Please design the wall that holds a small open pool of deionised water on a glass chip. Take the centre of the chip's upper face as datum. The chip is 5 mm square, polished and coated with titanium, and drops into a close seat, so nothing may overhang it. Up to 0.8 mm of height is free above that face.

A chain of tiny parts swims on the chip. Its middle must reach any point within 1 mm of the datum, and its furthest corner is 0.30 mm from its middle.

Room air takes about 1 µg of water a second per millimetre of pool radius. After 10 minutes at least 0.1 mm of water must still cover the middle, even if the water's edge stays at the brim. The wall must seal without clamps. We need 20 a year and have no money for tooling.

The chain sweeps a radius of 1.3 mm, so a 3 mm pool leaves 0.2 mm to the wall.

Depth follows from drying. At 1.5 mm radius the pool loses 0.9 µL in 10 minutes. With the edge held at the brim, the middle sags by 2 × 0.9 ÷ 7.07 = 0.25 mm. A 0.5 mm wall leaves 0.25 mm of water and stays under the 0.8 mm limit.

The ring is clear PDMS silicone, laser cut from 0.5 mm sheet. That gives the height directly and needs no mould. The pool is cut first, while the sheet still holds the ring in place.

Outside it is 4.8 mm, which keeps it 0.1 mm inside the chip's edges and leaves a wall 0.9 mm wide. Its flat underside gives 11 mm² for a thin film of the same silicone, which bonds and seals it to the polished face.

CAD program (CadQuery, mm):

```python
"""Pool ring. The pool's wall, of clear PDMS silicone. Origin: the middle of its underside."""

import cadquery as cq

POOL_D = 3
POOL_DEPTH = 0.5
RING_D = 4.8

# A film of the same silicone bonds and seals it to the chip
result = (
    cq.Workplane("XY")
    .circle(RING_D / 2)
    .circle(POOL_D / 2)
    .extrude(POOL_DEPTH)
)
```
